Each of an instrument's three linear axes finds its zero when a thin flag enters a slotted optical switch, and one flag design must serve all three, 450 a year. It sits on a flat face with two M2 threads, 9 mm to one side of the slot's centre plane and 3 mm either side of the moving part's middle; the slot is 6 mm wide and reaches 6 mm above that face. At the end of travel the slot's mouth lies 24 mm from the middle on two axes and 20 mm on the third, its floor 31 mm and 28 mm after any overtravel; the flag must enter by at least 2.5 mm everywhere and touch nothing.

Both slots can be served only by a tip between 26.5 and 28 mm from the middle, so it is set at 27 mm. That gives 3 mm of entry on two axes and about 7 mm on the third, with 1 mm left before the nearer floor.

The flag carries no load, so 0.76 mm stainless sheet is enough. It blocks light, needs no paint that could chip near the optics, and leaves 2.6 mm on each side in the slot.

One bend turns a 12 × 12 mm foot into an upright on the slot's centre plane. From this a tongue 3 mm high runs out, between 2.5 and 5.5 mm above the seat, so it clears the face below and stays inside the slot's height. Two 2.4 mm holes take the M2 screws and allow a little adjustment. The blank is laser cut and tumbled to remove sharp edges.

CAD program (FreeCAD, mm):

```python
"""Home flag. The origin lies on its seat, in the slot's centre plane and at the moving part's middle; +y points up from the seat, +z toward the switch."""

import math

import FreeCAD as App
import Part
from FreeCAD import Vector

LEFT = Vector(0, 1, 0)


def grid(xs, ys):
    return [(x, y) for x in xs for y in ys]


def both(value, about=0):
    return about - value, about + value


CLEAR = {2: 2.4, 2.5: 2.9, 3: 3.4, 4: 4.5, 5: 5.5}
FLAG_T, FLAG_FOOT, FLAG_HALF, FLAG_H, FLAG_ROOT, FLAG_TIP, FLAG_HOLES = 0.76, 12, 6, 5.5, 2.5, 27, grid((-9,), both(3))


def along(y, spots):
    """Points (x, z) on a face across y."""
    return [Vector(x, y, z) for x, z in spots]


def block(x, y, z):
    return Part.makeBox(x[1] - x[0], y[1] - y[0], z[1] - z[0], Vector(x[0], y[0], z[0]))


def bore(points, way, *steps):
    """Holes in a face that looks along way; each step is a diameter and its depth."""
    return [Part.makeCylinder(d / 2, depth, p, way * -1) for p in points for d, depth in steps]


def folded(path, thickness, width):
    """Sheet bent along the path of its middle, with an inside radius of one thickness."""
    (x0, y0), (x1, y1) = path[0], path[-1]
    half = thickness / 2
    inner, outer = thickness, 2 * thickness
    # Centre of the bend
    cx, cy = x1 - 1.5 * thickness, y0 + 1.5 * thickness
    s = math.sqrt(0.5)

    def point(x, y):
        return Vector(x, y, width[0])

    a = point(x0, y0 - half)
    b = point(cx, y0 - half)
    c = point(x1 + half, cy)
    d = point(x1 + half, y1)
    e = point(x1 - half, y1)
    f = point(x1 - half, cy)
    g = point(cx, y0 + half)
    h = point(x0, y0 + half)
    section = Part.Wire([
        Part.LineSegment(a, b).toShape(),
        Part.Arc(b, point(cx + outer * s, cy - outer * s), c).toShape(),
        Part.LineSegment(c, d).toShape(),
        Part.LineSegment(d, e).toShape(),
        Part.LineSegment(e, f).toShape(),
        Part.Arc(f, point(cx + inner * s, cy - inner * s), g).toShape(),
        Part.LineSegment(g, h).toShape(),
        Part.LineSegment(h, a).toShape(),
    ])
    return Part.Face(section).extrude(Vector(0, 0, width[1] - width[0]))


FLAG_PATH = [(-FLAG_FOOT, FLAG_T / 2), (0, FLAG_T / 2), (0, FLAG_H)]

part = folded(FLAG_PATH, FLAG_T, both(FLAG_HALF))
part = part.fuse(block(both(FLAG_T / 2), (FLAG_ROOT, FLAG_H), (FLAG_HALF, FLAG_TIP))).removeSplitter()
part = part.cut(bore(along(FLAG_T, FLAG_HOLES), LEFT, (CLEAR[2], FLAG_T)))

result = part
Part.show(result)
```
